- A rod alongside a palletizing robot's forearm that keeps the wrist level. It rides on the arm, so its mass counts against every move.
- 850 mm between pivots; pushes and pulls with up to 2 kN.
- Datum: the rod's middle plane.
- Wrist end: turns on the wrist's pin through a spherical roller bearing, 47 mm outside and 18 wide, with a 42 x 7 lip seal toward the wrist. A cap with a 9 mm spigot and six M4 on a 56 circle closes the other side. The wrist's face lies 22 mm behind the datum.
- Elbow end: holds a pin with a 25.04 mm shank, 20 long, pointing forward; an M8 screw with a 29 mm washer draws it in from behind. The elbow plate's eye begins 22 mm in front.
- A 2.5 mm guide ring goes into each gap.
- 200 a year.

Low mass with 2 kN of load points to aluminium. In A356 the rod weighs about 3 kg; the same shape in iron would weigh nearly 8. Sand casting gives both eyes and the shank in one piece.

The shank is 48 mm deep and 30 thick, with a groove 24 wide and 9 deep in each side that leaves a 12 mm web. Sideways its second moment is about 57,000 mm⁴, so it buckles at π² x 70,000 x 57,000 / 850² = 54 kN, far above the load. Bending asks more of it: the bearing in the elbow plate's eye has its middle 42 mm in front of the datum, so 2 kN bends the shank with up to 84 N m. That makes 84,000 x 15 / 57,000 = 22 MPa, or 24 MPa with the direct load, where sand-cast A356 in temper T6 bears some 50 MPa in endless reversal.

The eyes are 38 mm thick, which leaves 3 mm to each neighbour for the guide rings. They are 77 mm across, so the M4 threads have metal on both sides.

Bearing seat, seal seat and pin bore all open from the front. Both eyes are faced and bored in one set-up, which keeps the pivots parallel and the 850 mm true. The washer's counterbore at the elbow end is 16 mm deep and leaves a 22 mm seat for the pin.

The part in FreeCAD (millimetres):

```python
"""Upper rod."""

import math
import FreeCAD as App
import Part
from FreeCAD import Vector

PITCH = {3: 0.5, 4: 0.7, 5: 0.8, 6: 1.0, 8: 1.25, 10: 1.5, 12: 1.75, 14: 2.0, 16: 2.0}
DRAFT = 1.5  # of all sand castings
SLOPE = math.tan(math.radians(DRAFT))
LEAD_IN = 0.8  # chamfer at the mouth of each seat
EDGE_BREAK = 0.5  # chamfer on cut edges that a hand meets
PRESS = 0.04  # a pressed pin, bush or ring is this much over its bore
UP = Vector(0, 0, 1)


class Eye(tuple):
    """A circle that an outline wraps; a plain (x, y, r) is a rounded corner."""


def polar(r, angle):
    return (r * math.cos(math.radians(angle)), r * math.sin(math.radians(angle)))


def ring(d, count, start=0.0):
    return [polar(d / 2, start + 360 * k / count) for k in range(count)]


FOREARM_L = 850
PIN_D = 25
PIN_SEAT = 22
PIN_BACK_D = 32
EYE_R, EYE_HALF, ROD_HALF, ROD_DEPTH, GROOVE_W, GROOVE_DEPTH = 39, 19, 15, 48, 24, 9
ROD_BEARING, ROD_SEAL = (20, 47, 18), (30, 42, 7)  # 22204, packed with grease for life behind a lip seal and a cap set in sealant
CAP_SPIGOT = 9
CAP_SPOTS = ring(56, 6, 30)


def outline(points, z, inset=0.0):
    """A wire whose lines run anticlockwise round eyes and rounded corners, drawn in by the inset."""
    count = len(points)
    centres = [Vector(p[0], p[1], z) for p in points]
    radii = [p[2] if isinstance(p, Eye) else 0 for p in points]
    ways = []
    for k in range(count):
        span = centres[(k + 1) % count] - centres[k]
        angle = -math.degrees(math.asin((radii[(k + 1) % count] - radii[k]) / span.Length))
        ways.append(App.Rotation(UP, angle).multVec(span.normalize()))
    bends = []
    for k, point in enumerate(points):
        come, go = ways[k - 1], ways[k]
        turn = math.degrees(math.atan2(come.cross(go).z, come.dot(go)))
        outward = Vector(come.y, -come.x, 0)
        if isinstance(point, Eye):
            r, centre, turn = point[2], centres[k], turn % 360
        else:
            r = math.copysign(point[2], turn)
            centre = centres[k] - come * (point[2] * math.tan(math.radians(abs(turn) / 2))) - outward * r
        spoke = outward * (r - inset)
        bends.append([centre + App.Rotation(UP, turn * share).multVec(spoke) for share in (0, 0.5, 1)])
    edges = []
    for k, bend in enumerate(bends):
        edges.append(Part.Arc(*bend).toShape())
        edges.append(Part.LineSegment(bend[2], bends[(k + 1) % count][0]).toShape())
    return Part.Wire(edges)


def drafted(points, start, end, draft, edge):
    """A solid that narrows from the outline at z = start to z = end, its edge there rounded."""
    inset = abs(end - start) * math.tan(math.radians(draft))
    solid = Part.makeLoft([outline(points, start), outline(points, end, inset)], True, True)
    return solid.makeFillet(edge, [e for e in solid.Edges if abs(e.CenterOfMass.z - end) < 0.01])


def faced_boss(x, r, depth):
    """A drafted round boss that a hand meets: its edge is broken."""
    cone = Part.makeCone(r + depth * SLOPE, r, depth, Vector(x, 0, 0))
    return cone.makeChamfer(EDGE_BREAK, [e for e in cone.Edges if abs(e.CenterOfMass.z - depth) < 0.01])


def tap_drill(d):
    return round(d - PITCH[d] + 0.01, 1)


def drilled(x, y, z, d, depth):
    """A plain hole from its mouth at z down to its floor."""
    return Part.makeCylinder(d / 2, depth, Vector(x, y, z - depth))


def bored(x, z, d, depth):
    """An H7 seat with a lead-in."""
    lead_in = Part.makeCone(d / 2, d / 2 + LEAD_IN, LEAD_IN, Vector(x, 0, z - LEAD_IN))
    return drilled(x, 0, z, d, depth).fuse(lead_in)


def tapped(x, y, z, d, depth):
    """A blind thread's core hole goes three pitches deeper."""
    core = drilled(x, y, z, tap_drill(d), depth + 3 * PITCH[d])
    return drilled(x, y, z, d, depth).fuse(core)


def rod_skin(length):
    half, neck = ROD_DEPTH / 2, 52
    skin = drafted([Eye((0, 0, EYE_R - 3)), (neck, -half, 50), (length - neck, -half, 50),
                    Eye((length, 0, EYE_R - 3)), (length - neck, half, 50), (neck, half, 50)], 0, ROD_HALF, DRAFT, 3)
    groove_r = GROOVE_W / 2
    groove = drafted([Eye((neck + groove_r, 0, groove_r)), Eye((length - neck - groove_r, 0, groove_r))],
                     ROD_HALF, ROD_HALF - GROOVE_DEPTH, 10, 3)
    skin = skin.cut(groove)
    for x in (0, length):
        skin = skin.fuse(faced_boss(x, EYE_R - 0.5, EYE_HALF))
    skin = skin.removeSplitter()
    return skin.fuse(skin.mirror(Vector(0, 0, 0), UP)).removeSplitter()


# Bearing seat, seal seat and cap screws of the rod eye
seat = CAP_SPIGOT + ROD_BEARING[2]
holes = [
    bored(0, EYE_HALF, round(ROD_BEARING[1] - PRESS, 2), seat),
    bored(0, EYE_HALF - seat, ROD_SEAL[1], 2 * EYE_HALF - seat + 1),
]
holes += [tapped(x, y, EYE_HALF, 4, 10) for x, y in CAP_SPOTS]

# The rod pin's bore from the front, and the counterbore for its washer from the back
holes.append(bored(FOREARM_L, EYE_HALF, PIN_D, PIN_SEAT + 1))
holes.append(Part.makeCylinder(PIN_BACK_D / 2, 2 * EYE_HALF - PIN_SEAT, Vector(FOREARM_L, 0, -EYE_HALF)))

rod = rod_skin(FOREARM_L)
for hole in holes:
    rod = rod.cut(hole)

result = rod.removeSplitter()
Part.show(result)
```
